- Second seal round the control board of a field robot, inside a body that already keeps out rain. 200 a year.
- Datum: centre of its underside; y forward.
- Deck: M4 threads at x ±45, y ±40.
- Board: 62 x 104, underside at z 10, four holes on 53 x 95. A radio receiver, 30 x 18 x 6, stands behind it on the rear wall.
- Five cables, sealed by slit rubber grommets that need a slot 14 wide in a 6 wall and slide in from above with the plugs on: front wall at x -19, 0 and 19; rear wall at 0 and 19.
- Vent: M12, rear wall, x -19, z 22.
- A flat lid with a 3 thick soft gasket closes it from above.
- Room: y -83 to the rear, 120 wide at the deck, 70 high.

Slots, posts, lugs and local thick walls would need a costly mould. At 200 a year the box is printed in PA12 powder instead, with no tool and no draft.

It is 78 x 130 x 46 mm with 2.5 mm walls. Where grommets sit, the wall thickens to 6 mm. Their slots are open at the top, so cables drop in with their plugs on and the lid shuts them in.

The gasket lies on a seat 2.1 mm below the top. The lid screws down onto a 1.2 mm outer lip and four small posts, so the 3 mm foam is always squeezed to 2.1 mm, however hard the screws are turned. Those screws stand on 66 x 118 mm, inside the seal's outer edge.

Four posts hold the board at 10 mm, and the floor is closed. The deck screws go through lugs outside the walls, so they make no leak.

The model, in CadQuery:

```python
"""Box."""

import cadquery as cq

SIDES = (-1, 1)  # left, right
CLEAR = {4: 4.5, 5: 5.5, 6: 6.6}  # clearance holes, ISO 273
PILOT = {2.9: 2.3, 3.5: 2.7, 4.2: 3.3}  # for thread-forming screws
BOX_W = 78
BOX_L = 130
BOX_H = 46
BOX_R = 6
BOX_WALL = 2.5
BOX_RIM, BOX_LIP, BOX_SEAT, POST_TOP_D = 6, 1.2, 2.1, 5  # the cover is screwed down on the lip and the posts, with the gasket squeezed between them
BOX_LUG_X, BOX_LUGS_Y, LUG_T = 45, (-40, 40), 4
GROMMET_W = 14
GROMMET_PITCH = 19
THICK, THIN = 6.5, 4  # cables
LEADS = {"left motor": (-1, 1, THICK), "right motor": (1, 1, THICK), "battery": (0, -1, THICK), "switch": (0, 1, THIN), "satellite": (1, -1, THIN)}  # slot, end wall, cable
VENT_D, VENT_X, VENT_Z = 12, -19, 22  # M12 x 1.5, in the rear wall
BOARD_W = 62
BOARD_L = 104
BOARD_Z = 10
BOARD_EDGE = 4.5
COVER_SCREWS = (BOX_W - 2 * BOX_RIM, BOX_L - 2 * BOX_RIM, 2, 2)
BOARD_SCREWS = (BOARD_W - 2 * BOARD_EDGE, BOARD_L - 2 * BOARD_EDGE, 2, 2)
GROMMETS = {
    name: cq.Plane(
        origin=(k * GROMMET_PITCH, end * BOX_L / 2, BOX_H - BOX_SEAT - GROMMET_W / 2),
        xDir=(-end, 0, 0),
        normal=(0, end, 0),
    )
    for name, (k, end, d) in LEADS.items()
}


def rounded_block(width, length, radius, low, high):
    """Block with rounded upright edges, from low to high."""
    return (
        cq.Workplane("XY", origin=(0, 0, low))
        .rect(width, length)
        .extrude(high - low)
        .edges("|Z")
        .fillet(radius)
    )


def pins(screws, diameter, low, high):
    """Cylinders at the screws, from low to high."""
    return (
        cq.Workplane("XY", origin=(0, 0, low))
        .rarray(*screws)
        .circle(diameter / 2)
        .extrude(high - low)
    )


def u_block(place, width, up):
    """Round below its middle, and straight above it; as deep as the rim."""
    return (
        cq.Workplane(place)
        .moveTo(-width / 2, up)
        .lineTo(-width / 2, 0)
        .threePointArc((0, -width / 2), (width / 2, 0))
        .lineTo(width / 2, up)
        .close()
        .extrude(-BOX_RIM)
    )


rim_z, post_r = BOX_H - BOX_SEAT, BOX_RIM - 1.5
box = rounded_block(BOX_W, BOX_L, BOX_R, 0, BOX_H)
for inset, low, high in ((BOX_WALL, BOX_WALL, rim_z - 2.5), (BOX_RIM, BOX_WALL, BOX_H), (BOX_LIP, rim_z, BOX_H)):
    box = box.cut(rounded_block(BOX_W - 2 * inset, BOX_L - 2 * inset, max(BOX_R - inset, 1), low, high))

# posts for the cover's screws
box = (
    box.union(pins(COVER_SCREWS, 2 * post_r, rim_z - 10, rim_z))
    .union(pins(COVER_SCREWS, POST_TOP_D, rim_z, BOX_H))
    .cut(pins(COVER_SCREWS, PILOT[2.9], BOX_H - 10, BOX_H))
)

# and for the board's
box = (
    box.union(pins(BOARD_SCREWS, 7, 1, BOARD_Z))
    .cut(pins(BOARD_SCREWS, PILOT[2.9], 1.5, BOARD_Z))
)

# lugs
for s in SIDES:
    for y in BOX_LUGS_Y:
        lug = rounded_block(15, 14, 2, 0, LUG_T).translate((s * (BOX_LUG_X - 0.5), y, 0))
        hole = cq.Workplane("XY").center(s * BOX_LUG_X, y).circle(CLEAR[4] / 2).extrude(LUG_T)
        box = box.union(lug.cut(hole))

# a slot for each grommet, in a wall as thick as the rim
for place in GROMMETS.values():
    box = box.union(u_block(place, GROMMET_PITCH + 1, GROMMET_W / 2))
for place in GROMMETS.values():
    box = box.cut(u_block(place, GROMMET_W, GROMMET_W))

vent = (
    cq.Workplane("XZ", origin=(VENT_X, -BOX_L / 2, VENT_Z))
    .circle((VENT_D + 0.3) / 2)
    .extrude(BOX_WALL + 0.5, both=True)
)
box = box.cut(vent)

result = box
```
